Design the moving jaw between a gripper's linear guide and its finger; 12,000 a year, in a kitchen. Origin: pinion axis at the tool face; z points to the fingertips, x is the travel. Positions in mm, with the jaw 16 from closed. It moves from −16 to +39.

- Guide carriage: face at y 11, four M3 threads, 26 x 15 apart, centred on x −11.5, z 70.
- Pinion: 18 teeth, module 0.7, z 66.5 to 73.5.
- Finger holder: seat at x 35, four M4 screws on an 8 mm square centred on y 0, z 98.5. Its pocket spans y ±13.2 and ends at z 107.2.
- Case: floor at z 58; cover from z 83.5 to 85, with a slot from x −12 to 62 and y 7 outward. The slot's ends should stop the jaw.
- Opposite jaw: the same part, turned 180° about z, on the same pinion. Both close together, and then overlap in x.

Worst load: 143 N along x at the fingertip, z 224.

The jaw combines a guide plate, a rack and a finger block, which lie in different planes. Investment casting makes them one piece with little left to cut. The rack is milled afterwards and the back ground flat for the carriage. Steel 42CrMo4, hardened to 32 HRC, suits the small teeth.

The plate is 3 mm thick, from y 8 to 11, and clears the pinion's tips by 1 mm. The rack runs from x −42.9 to 18.7. The pinion meets it between −39 and 16, so teeth stay in mesh at both ends.

A neck 19 mm wide passes through the cover's slot, from x 4 to 23. It meets the slot's ends exactly at −16 and +39 mm. This is also the weakest section: 143 N x 143 mm / 180 mm³ = 113 MPa.

The finger block is 16 x 18.5 x 20 mm and fits the holder's pocket. It ends at y −7.5, so that it passes the opposite jaw's plate by 0.5 mm. Its four M4 threads are 9 mm deep.

The model, in FreeCAD:

```python
"""Jaw."""

import math
import FreeCAD as App
import Part
from FreeCAD import Vector

PITCH = {2: 0.4, 3: 0.5, 4: 0.7, 5: 0.8, 6: 1, 8: 1, 20: 1.5}  # M8 and M20 are fine threads
CASE_DEEP = 21
RAIL_Z = 70
CARRIAGE = (50, 20, 10)
CARRIAGE_SCREWS = (26, 15)
CARRIAGE_X = -11.5
GEAR_MODULE, PINION_TEETH, GEAR_WIDTH, BACKLASH, RACK_SPAN = 0.7, 18, 7, 0.06, (-19, 8)
SLIDE = 3
SLIDE_Y = CASE_DEEP - CARRIAGE[2]
SLIDE_OUTLINE = [(-44, 59), (19, 59), (23, 63), (23, 107), (16.5, 107), (4, 92), (4, 81), (-44, 81)]
JAW_X, JAW_Y, JAW_Z = (19, 35), 7.5, (87, 107)
HOLDER_PLATE_Z = 98.5
HOLDER_PITCH = 8


def tan(degrees):
    return math.tan(math.radians(degrees))


def grid_of(dx, dy, x=0, y=0):
    return [(x + i * dx / 2, y + j * dy / 2) for i, j in ((1, 1), (-1, 1), (-1, -1), (1, -1))]


def tapped(d, depth):
    """A blind thread below z = 0, drilled three pitches deeper."""
    thread = Part.makeCylinder(d / 2, depth, Vector(0, 0, -depth))
    drill = Part.makeCylinder((d - PITCH[d]) / 2, depth + 3 * PITCH[d], Vector(0, 0, -depth - 3 * PITCH[d]))
    return thread.fuse(drill)


def facing(point, way):
    return App.Placement(Vector(*point), App.Rotation(Vector(0, 0, 1), Vector(*way)))


def rounded(body, r):
    """Rounds the edges that run along y."""
    return body.makeFillet(r, [e for e in body.Edges if e.BoundBox.YLength > 1])


HOLDER_SCREWS = grid_of(HOLDER_PITCH, HOLDER_PITCH, 0, HOLDER_PLATE_Z)
PINION_R = GEAR_MODULE * PINION_TEETH / 2


def rack_ends():
    return [(k + side / 2) * math.pi * GEAR_MODULE for k, side in zip(RACK_SPAN, (-1, 1))]


def jaw_rack():
    """Its pitch line lies on the x axis, and its teeth point to -y."""
    pitch, depth = math.pi * GEAR_MODULE, 1.25 * GEAR_MODULE
    mouth, root = (pitch / 4 + BACKLASH / 2 + h * tan(20) for h in (GEAR_MODULE, -depth))
    x0, x1 = rack_ends()
    points = [(x0, SLIDE - GEAR_MODULE), (x0, -GEAR_MODULE)]
    for k in range(RACK_SPAN[0], RACK_SPAN[1] + 1):
        x = k * pitch
        points += [(x - mouth, -GEAR_MODULE), (x - root, depth), (x + root, depth), (x + mouth, -GEAR_MODULE)]
    points += [(x1, -GEAR_MODULE), (x1, SLIDE - GEAR_MODULE)]
    outline = Part.makePolygon([Vector(x, y, -GEAR_WIDTH / 2) for x, y in points + points[:1]])
    return Part.Face(outline).extrude(Vector(0, 0, GEAR_WIDTH))


SLIDE_SCREWS = grid_of(*CARRIAGE_SCREWS, CARRIAGE_X, RAIL_Z)


def jaw_body(stock=0):
    """The plate that lies on the carriage, and the block that takes the finger."""
    outline = Part.makePolygon([Vector(x, SLIDE_Y + stock, z) for x, z in SLIDE_OUTLINE + SLIDE_OUTLINE[:1]])
    plate = Part.Face(outline).extrude(Vector(0, -SLIDE - stock, 0))
    block = Part.makeBox(
        JAW_X[1] - JAW_X[0],
        SLIDE_Y + stock + JAW_Y,
        JAW_Z[1] - JAW_Z[0],
        Vector(JAW_X[0], -JAW_Y, JAW_Z[0]),
    )
    return rounded(plate, 1).fuse(rounded(block, 0.5)).removeSplitter()


rack = jaw_rack().translated(Vector(0, PINION_R, RAIL_Z))
jaw = jaw_body().fuse(rack).removeSplitter()

holes = [
    Part.makeCylinder(3.2 / 2, SLIDE + 2, Vector(x, SLIDE_Y + 1, z), Vector(0, -1, 0))
    for x, z in SLIDE_SCREWS
]
holes += [
    tapped(4, 9).transformed(facing((JAW_X[1], y, z), (1, 0, 0)).toMatrix())
    for y, z in HOLDER_SCREWS
]

result = jaw.cut(holes)
Part.show(result)
```
